Two leaf springs of a prosthetic foot lie one above the other at the little-toe side and must act together there. Design the layer that joins them.

The gap is 1.5 mm, flat from 122 mm ahead of the shin's axis to the toe tip at 156.5. The inner edge of both springs is 4.2 mm from the foot's centre plane. The outer edge is 29.5 mm from it at 122, 26.5 at 131 and 12.8 at the tip, before the tip's corners are rounded in plan by 6.5 mm outside and 4 mm inside. The springs' outer and tip edges are rounded by 1.2 mm.

A cord wrap round both springs ends at 121 mm and takes most of the pull that opens the joint. What remains is about 1.5 kN of shear between the springs and up to 1.5 MPa of peel at every step, for two million steps, in damp and sweat. Quantity: 1,500 a year.

The layer has to pass shear and still give a little, because the two springs bend differently. I use polyurethane rubber as an uncured adhesive sheet, 1.5 mm thick, die-cut and cured in place under pressure. The gap is flat here, so a flat blank needs no forming.

The outline stays 1.2 mm inside the springs' edges. Further out, along the outside and the tip, it would lie over their rounding and touch neither spring. Only at the outer bend, near 131 mm, does it come to 0.9 mm from the edge; the rounding is 0.03 mm deep there, and the adhesive fills that as it is pressed.

It starts at 122.5 mm, 1.5 mm ahead of the wrap. The wrap then takes most of the opening pull before it reaches the bond's rear edge, where peeling would begin. Up to 1.5 MPa of peel is left for the bond.

That leaves about 500 mm² of area. The shear is 1,500 / 500 = 3 MPa, where the cured adhesive holds about 15 once. Its life over two million steps, under shear and peel together, has to be tested.

The part in build123d (millimetres):

```python
"""Lateral bond."""

from math import atan2, radians, tan
from build123d import *

SHANK_Y = -25
SHANK_T = 9
SHANK_TOP = 166.8
TOE_Y = 160
BALL_Y, BALL_Z, BALL_R = 103, 8.6, 150
RAMP = 10.5
TOE_RISE = 3.5
BEND_R = 74
GAP = 1.5
EDGE_R = 1.2
BACK_Y = SHANK_Y - SHANK_T
KEEL_BACK = [(BACK_Y, SHANK_TOP), (BACK_Y, BALL_Z + (BALL_Y - BACK_Y) * tan(radians(RAMP)), BEND_R),
             (BALL_Y, BALL_Z, BALL_R), (TOE_Y, BALL_Z + (TOE_Y - BALL_Y) * tan(radians(TOE_RISE)))]
LATERAL, MEDIAL = -1, 1
WAIST = 26.25
TIP_Y = 156.5
FOREFOOT = {LATERAL: [(WAIST, 46, 150), (35, 103, 70), (27, 131, 80), (12.8, TIP_Y, 6.5)],
            MEDIAL: [(WAIST, 46, 150), (34.6, 102, 70), (32.5, 133, 100), (28.5, TIP_Y, 5)]}
CLEFT, CLEFT_Y = 4.2, TIP_Y + 0.3
TOE_INSIDE = {LATERAL: [(CLEFT + 0.1, CLEFT_Y, 4), (CLEFT, 100, 20)],
              MEDIAL: [(19.5, CLEFT_Y, 4), (18.8, 131.5, 9), (CLEFT + 0.1, 127.3, 4), (CLEFT, 100, 20)]}
WRAP_Y = 108
WRAP_L = 13
WRAP_END_Y = WRAP_Y + WRAP_L
BOND_Y = WRAP_END_Y + 1.5
WIDE = 40


def turn_at(a, b, c):
    """The angle, in radians and left positive, by which the way from a over b to c turns."""
    u, v = Vector(b[:2]) - Vector(a[:2]), Vector(c[:2]) - Vector(b[:2])
    return atan2(u.cross(v).Z, u.dot(v))


def rounded(corners):
    """The lines and tangent arcs along corners (u, v) or (u, v, radius)."""
    edges, at = [], Vector(corners[0][:2])
    for a, b, c in zip(corners, corners[1:], corners[2:]):
        corner, radius = Vector(b[:2]), b[2] if len(b) > 2 else 0
        come, go = (corner - Vector(a[:2])).normalized(), (Vector(c[:2]) - corner).normalized()
        reach = radius * tan(abs(turn_at(a, b, c)) / 2)
        edges.append(Edge.make_line(at, corner - come * reach))
        at = corner + go * reach
        if radius:
            edges.append(Edge.make_tangent_arc(corner - come * reach, come, at))
    return edges + [Edge.make_line(at, corners[-1][:2])]


def outline(corners):
    """The face inside a closed run of corners; the first one is sharp."""
    face = Face(Wire(rounded([*corners, corners[0]])))
    return face if face.normal_at().Z > 0 else -face


def beside(corners, gap):
    """The run of corners that lies gap to the left of the given one."""
    run = []
    for k, b in enumerate(corners):
        a, c = corners[max(k - 1, 0)], corners[min(k + 1, len(corners) - 1)]
        turn = turn_at(a, b, c) if 0 < k < len(corners) - 1 else 0
        way = (Vector(b[:2]) - Vector(a[:2]) if k else Vector(c[:2]) - Vector(b[:2])).normalized()
        at = Vector(b[:2]) + way.rotate(Axis.Z, 90) * gap - way * gap * tan(turn / 2)
        run.append((at.X, at.Y, b[2] - (gap if turn > 0 else -gap)) if len(b) > 2 else (at.X, at.Y))
    return run


def handed(corners, side):
    """Plan corners on the lateral or the medial side."""
    return [(side * x, *rest) for x, *rest in corners]


UNDER_KEEL = beside(KEEL_BACK, -GAP)


def toe_run(side, grow):
    """Corners round one toe, grown by grow, from the waist to the slot."""
    inside = TOE_INSIDE[side]
    return beside([(WAIST, 0), *FOREFOOT[side], (inside[0][0], TIP_Y, inside[0][2]), *inside[1:-1], inside[-1][:2], (CLEFT, 0)], -grow)


def bond_corners(side):
    """Plan of a toe bond, which stays inside the springs' rounded edges."""
    (ball_x, ball_y, _), (x, y, radius), *tip = toe_run(side, -EDGE_R)[2:-2]
    outer_x = ball_x + (x - ball_x) * (BOND_Y - ball_y) / (y - ball_y)
    return handed([(CLEFT + EDGE_R, BOND_Y), (outer_x, BOND_Y), (x, y, radius / 2), *tip], side)


corners = bond_corners(LATERAL)

with BuildPart() as layer:
    with BuildSketch(Plane.YZ):
        add(outline(KEEL_BACK + UNDER_KEEL[::-1]))
    extrude(amount=WIDE, both=True)
    extrude(outline(corners), amount=WIDE, dir=(0, 0, 1), mode=Mode.INTERSECT)

result = layer.part
```
